- When a centrifuge lid's knob is unscrewed, this piece passes the knob's lift to the lid and breaks any vacuum under it: about 150 N.
- It goes round a 22 mm journal, between a circlip (DIN 471, 22 x 1.2) below and a soft plastic ring above.
- The soft ring is 32 mm outside, 22.5 mm inside and 1 mm thick, and mustn't be cut or dished.
- Apart from its two lugs, the circlip reaches only to about 26 mm diameter, and it is open on one side.
- Axial room between soft ring and circlip: 1.9 mm, of which a few tenths must stay as play.
- May be wetted by a leaked sample; cleaned with ethanol and steam at 121 °C.
- 600 a year.

The circlip alone would press into the soft ring along a narrow, broken band. A stiff flat ring spreads that load, and stainless 304 stands the leaks and the steam.

I make it 34 mm outside, 1 mm past the soft ring all round, so the plastic never hangs over an edge. The 22.5 mm bore slips over the journal and still leaves the circlip a good ledge to carry. Stock sheet of 1.5 mm leaves 0.4 mm of end play.

It is cut by laser and tumbled. The tumbling matters, since a burr would score the plastic each time the knob turns.

CAD program (build123d, mm):

```python
"""Retaining washer."""

from build123d import *

RETAINER_D, RETAINER_T, WASHER_BORE = 34, 1.5, 22.5
outer = RETAINER_D
bore = WASHER_BORE
thickness = RETAINER_T

with BuildPart() as part:
    with BuildSketch():
        Circle(outer / 2)
        Circle(bore / 2, mode=Mode.SUBTRACT)
    extrude(amount=thickness)

result = part.part
```
